- Outlet tube between the pump and the nozzle of a hand sprayer. It also holds the outlet valve.
- Datum: centre of the nozzle cap's front face; distances run back along the tube, which slopes down at 16°.
- Cap: 9.4 mm bore over a 7 × 1.5 O-ring centred at 3.5 mm, then an inside thread, 11.8 mm root, 10.2 mm crest, pitch 2 mm.
- Nozzle insert: 5.29 mm plug, 4 mm long, with a 5.45 mm bead halfway, entering at 2.5 mm under an 8.9 mm head.
- Valve: a spring-loaded 4 mm ball that seats with its centre at 29.3 mm and opens forward.
- Body: a level 6.6 mm socket, 2.5 mm deep, then a 4 × 1.5 O-ring. The inner end of that depth crosses the axis at 36.6 mm.
- A 2.09 mm cross pin lies at 19.8 mm, 7.8 mm below the axis.
- The pump cylinder's level front edge, at 33.4 mm and 12 mm below, must be kept from moving forward or up.
- Room: behind 15.5 mm the tube lies under an arch in the body, 7.6 mm wide at its narrow rear end. Round the cross pin, the trigger leaves a slot 4.7 mm wide.
- 4 bar; 14 N forward thrust. 100,000 a year.

Water pressure tries to push this tube out of its socket, so a press fit alone won't do. A 4 mm wide lug reaches down to the cross pin, which takes the 14 N. Behind it a 2 mm keel hooks over the cylinder's edge with 0.1 mm of play.

The barrel is moulded in PP. The halves form lug, keel and outside thread, and a slide at each end forms an O-ring's nose whole, so no seam crosses a seal. The front nose is open at its end. The ring slips on, and the insert's head keeps it there.

The bore starts at 5.2 mm, where the nose's 0.9 mm wall carries 0.4 × 2.6 / 0.9 = 1.2 MPa from the water. The pressed plug loads it far more: it strains the wall by up to 0.09 / 5.2 = 1.7%, and its bead by up to 0.25 / 5.2 = 4.8% at the nose's root. PP yields at about 8%, so the wall holds. The bore ends in a 90° cone for the ball, with a 1.6 mm port behind. The thread is 11.5 mm over its crests, has 2.5 turns, and overlaps the cap's by 0.65 mm a side.

CAD program (FreeCAD, mm):

```python
"""Barrel, drawn from the centre of the nozzle cap's front face: z runs back along the tube, y up.

PIVOT, NOZZLE_FACE, CYLINDER_Z, SHELF_Z, BARREL_X and the keel's outline are level x and upright z,
from the middle of the sprayer body's bottom face.
"""

import FreeCAD as App
import Part
from FreeCAD import Vector
from math import cos, radians, sin, tan

CORE_DRAFT = 0.6
TIGHT = 0.09
PLAY = 0.2
FLANK = tan(radians(30))  # of the thread
PIVOT = (-37.3, 0, 40)
CYLINDER_ANGLE = 24
CYLINDER_Z = 35
MOUTH = -24.3
SHELF_Z = 32.3
PORT_D = 1.6
BARREL_ANGLE, NOZZLE_FACE = 16, (-54.2, 0, 53)
BARREL_D, BARREL_END, OUTLET_D, OUTLET_END, LUG_W, KEEL_T = 7.2, 32.4, 5.2, 29.5, 4, 2
BARREL_X = -21.5
SPIGOT_D = 6.6
SPIGOT_L = 2.5
NOSE_D = 4.2
STEM_FACE, STEM_CORE, STEM_CREST, STEM_STEP, STEM_D, STEM_END = 2.5, 9.9, 11.5, 7.3, 8.9, 15.4
CAP_PITCH, CAP_TURNS, STEM_CREST_W, STEM_THREAD_AT = 2, 2.5, 0.4, 8.8
ORING_D = 7
GLAND_W = 2
SPINNER_PLUG = 4
HUB_R = 2.8
PIN_HOLE = 2
BARREL = App.Placement(
    Vector(*NOZZLE_FACE),
    App.Rotation(
        Vector(0, 1, 0),
        Vector(sin(radians(BARREL_ANGLE)), 0, cos(radians(BARREL_ANGLE))),
        Vector(cos(radians(BARREL_ANGLE)), 0, -sin(radians(BARREL_ANGLE))),
        "ZXY",
    ),
)
OUTLET_SEAT = OUTLET_END + OUTLET_D / 2  # where its 90 degree cone would close
LUG = BARREL.inverse().multVec(Vector(*PIVOT))
SHELF_X = MOUTH / cos(radians(CYLINDER_ANGLE)) - (SHELF_Z - CYLINDER_Z) * tan(radians(CYLINDER_ANGLE))  # the pump cylinder's front edge
# The end face of the level spigot, seen from the slanted barrel that carries it
SHOULDER = App.Placement(
    Vector(0, 0, (BARREL_X + SPIGOT_L - NOZZLE_FACE[0]) / cos(radians(BARREL_ANGLE))),
    App.Rotation(Vector(1, 0, 0), -BARREL_ANGLE),
)


def lean(length):
    """What a drafted core loses in radius over a length."""
    return length * tan(radians(CORE_DRAFT))


def height(x):
    """How high the barrel's axis lies at x."""
    return NOZZLE_FACE[2] - (x - NOZZLE_FACE[0]) * tan(radians(BARREL_ANGLE))


def polygon(outline, y=0):
    """A closed wire from (x, z) corners."""
    points = [Vector(x, y, z) for x, z in outline]
    return Part.makePolygon(points + points[:1])


def turned(*outline):
    """A solid of revolution from (radius, z) corners."""
    return Part.Face(polygon(outline)).revolve(Vector(0, 0, 0), Vector(0, 0, 1), 360)


def thread(root_d, crest_d, crest_w, pitch, turns, z):
    """A right-hand ridge with a crowned crest that rises from z, sunk a little into the wall that carries it."""
    crest, way = crest_d / 2, 1 if root_d > crest_d else -1
    flank = [(crest + way * depth, crest_w / 2 + depth * FLANK) for depth in (0.03, abs(root_d - crest_d) / 2 + 0.25)]
    outline = [(r, z - half) for r, half in flank[::-1]] + [(crest, z)] + [(r, z + half) for r, half in flank]
    path = Part.makeHelix(pitch, pitch * turns, crest)
    path.translate(Vector(0, 0, z))
    return Part.Wire(path).makePipeShell([polygon(outline)], True, True)


def spigot(root_d, root_l):
    """A level spigot on its root. The O-ring's nose runs on along the tube, so that one slide forms it all round."""
    r = (SPIGOT_D + TIGHT) / 2
    plug = turned((0, -root_l), (root_d / 2, -root_l), (root_d / 2, -0.02), (r, 0), (r, SPIGOT_L), (0, SPIGOT_L))
    plug.Placement = SHOULDER * App.Placement(Vector(0, 0, -SPIGOT_L), App.Rotation())
    middle = SHOULDER.multVec(Vector(0, 0, GLAND_W / 2))
    axis = SHOULDER.Rotation.multVec(Vector(0, 0, 1))
    disc = Part.Face(Part.Wire(Part.makeCircle(NOSE_D / 2, middle, axis)))
    reach = GLAND_W / 2 / axis.z
    for way in (1, -1):
        plug = plug.fuse(disc.extrude(Vector(0, 0, way * reach)))
    return plug


def barrel_core():
    """The nozzle insert's seat, the bore, the outlet ball's cone and the port."""
    r, seat = OUTLET_D / 2, STEM_FACE + SPINNER_PLUG
    end = r - lean(OUTLET_END - seat)
    return turned((0, STEM_FACE), (r, STEM_FACE), (r, seat), (end, OUTLET_SEAT - end), (PORT_D / 2, OUTLET_SEAT - PORT_D / 2),
                  (PORT_D / 2 - lean(9), OUTLET_SEAT + 10), (0, OUTLET_SEAT + 10))


nose, land, core, seat = ORING_D / 2, STEM_D / 2, STEM_CORE / 2, STEM_FACE + GLAND_W
# The keel hooks over the pump cylinder's front edge, and keeps the cylinder from moving forward or up
x, z, top = SHELF_X - PLAY / 2, SHELF_Z + PLAY / 2, height(SHELF_X)
keel = Part.Face(
    polygon([(x - 1.8, top), (x - 1.8, z - 1.2), (x, z - 1.2), (x, z), (x + 2.5, z), (x + 2.5, top)], -KEEL_T / 2)
).extrude(Vector(0, KEEL_T, 0))
keel.Placement = BARREL.inverse()
# The pivot pin passes through this lug and locks the barrel in the body
pivot = Vector(-LUG_W / 2, LUG.y, LUG.z)
lug = Part.makeBox(LUG_W, abs(LUG.y), 2 * HUB_R, pivot - Vector(0, 0, HUB_R))
lug = lug.fuse(Part.makeCylinder(HUB_R, LUG_W, pivot, Vector(1, 0, 0))).removeSplitter()
lug = lug.cut(Part.makeCylinder((PIN_HOLE + PLAY) / 2, LUG_W, pivot, Vector(1, 0, 0)))
barrel = (
    turned((0, STEM_FACE), (nose, STEM_FACE), (nose + lean(GLAND_W), seat), (land, seat), (land, STEM_STEP - 0.3),
           (core, STEM_STEP + 0.3), (core, STEM_END), (BARREL_D / 2, STEM_END + 0.1), (BARREL_D / 2, BARREL_END),
           (2, BARREL_END + 1.2), (0, BARREL_END + 1.2))
    .fuse(thread(STEM_CORE, STEM_CREST, STEM_CREST_W, CAP_PITCH, CAP_TURNS, STEM_THREAD_AT))
    .fuse(spigot(SPIGOT_D + 0.2, 2))
    .fuse(keel)
    .fuse(lug)
    .cut(barrel_core())
)

result = barrel
Part.show(result)
```
